A 45 kW enclosed motor loses about 3.3 kW as heat. A fan on its shaft draws in air through a grille at the rear and sends it forward over the frame.

- Same cooling in both directions of rotation, at 2,965 rpm.
- Steel hub: 58 mm outside, 34 mm long, knurled, with a groove 5 mm wide and 1.5 mm deep round the middle. Its last 2 mm at each end stay free for the shaft's shoulder and circlip.
- Direct-on-line starts: allow 20 N m between fan and hub.
- Grille opening 241 mm across.
- Room inside the cover: 316 mm across, and 98 mm from the front of the hub back to the grille.
- Air at 40 °C, damp and dusty.
- 4,000 fans a year.

Either direction must cool alike, so the seven blades are straight and radial. They stand on a cone that leads the air from the grille outward and forward.

The fan is injection moulded in PP round its hub. PP is light and doesn't rust. At 140 mm radius the rim runs at 43 m/s, and a free ring there would see 905 × 43² = 1.7 MPa, well within what PP holds at 40 °C.

The plastic grips the hub over 30 mm and fills its groove, so it can't slide off. At 20 N m the shear on that surface is 20,000 / 29 / (2π × 29 × 30) = 0.13 MPa.

Walls are about 3.5 mm throughout, so they cool evenly. The blades thin from 3.7 to 2 mm toward their free edges, which lets them leave the mould along the axis. They end 17 mm short of the grille, and the rim clears the cover by at least 18 mm.

CAD program (FreeCAD, mm):

```python
"""Fan. Straight blades on a cone, for either direction of rotation

Z points back toward the grille; its zero is the plastic's front face, 2 mm behind the front of the hub.
"""

import math

import FreeCAD as App
import Part
from FreeCAD import Vector

FAN_R = 140
FAN_HIGH = 80
FAN_WALL = 3.5
BLADES = 7
FAN_HUB = 34
FAN_HUB_R = 29
FAN_BOSS = 30
HUB_GROOVE = (27.5, 5)
HUB_PROUD = (FAN_HUB - FAN_BOSS) / 2
UP = Vector(0, 0, 1)


def outline(*points):
    """A polygon; a third number rounds that corner."""
    corners = [Vector(point[0], 0, point[1]) for point in points]
    bends = []
    for i, point in enumerate(points):
        corner = corners[i]
        if len(point) == 3:
            radius = point[2]
            back = (corners[i - 1] - corner).normalize()
            ahead = (corners[(i + 1) % len(corners)] - corner).normalize()
            half = back.getAngle(ahead) / 2
            reach = radius / math.tan(half)
            middle = corner + (back + ahead).normalize() * (radius / math.sin(half) - radius)
            bends.append((corner + back * reach, middle, corner + ahead * reach))
        else:
            bends.append((corner,))

    edges = []
    for i, bend in enumerate(bends):
        edges.append(Part.LineSegment(bends[i - 1][-1], bend[0]).toShape())
        if len(bend) == 3:
            edges.append(Part.Arc(*bend).toShape())
    return Part.Face(Part.Wire(edges))


def turned(*points):
    """Revolves an outline of (radius, height) about Z."""
    shape = outline(*points).revolve(Vector(0, 0, 0), UP, 360)
    # the seam goes midway between two blades, so that it splits no blade's faces
    return shape.rotated(Vector(0, 0, 0), UP, 180 / BLADES)


FAN_BACK = [(FAN_HUB_R + 3.8, FAN_BOSS - FAN_WALL - 0.5), (40, FAN_BOSS - FAN_WALL - 0.5), (FAN_R - 12, 0)]


def hub_body():
    groove_r, width = HUB_GROOVE
    body = Part.makeCylinder(FAN_HUB_R, FAN_HUB)
    groove = make_ring(2 * groove_r, 3 * FAN_HUB_R, width)
    return body.cut(groove.translated(Vector(0, 0, (FAN_HUB - width) / 2)))


def make_ring(bore, outside, width):
    return Part.makeCylinder(outside / 2, width).cut(Part.makeCylinder(bore / 2, width))


# one blade, thinner towards the top
foot = (FAN_WALL + 0.2) / 2
tip = foot - FAN_HIGH * math.tan(math.radians(0.6))
section = Part.makePolygon([
    Vector(40, -foot, 0),
    Vector(40, foot, 0),
    Vector(40, tip, FAN_HIGH),
    Vector(40, -tip, FAN_HIGH),
    Vector(40, -foot, 0),
])
blade = Part.Face(section).extrude(Vector(FAN_R - 40, 0, 0))
blade = blade.common(
    turned((42, FAN_BOSS - 3), (FAN_R - 12, 1), (FAN_R - 1, 1), (FAN_R - 6, FAN_HIGH - 1, 15), (75, FAN_HIGH - 1, 15))
)
blades = [blade.rotated(Vector(0, 0, 0), UP, i * 360 / BLADES) for i in range(BLADES)]

fan = turned((0, 0), (FAN_HUB_R + 3.4, 0), *FAN_BACK, (FAN_R, 0), (FAN_R, 2.8), (FAN_R - 11, FAN_WALL), (40, FAN_BOSS), (0, FAN_BOSS))
fan = fan.multiFuse(blades)
fan = fan.cut(hub_body().translated(Vector(0, 0, -HUB_PROUD)))

result = fan.removeSplitter()
Part.show(result)
```
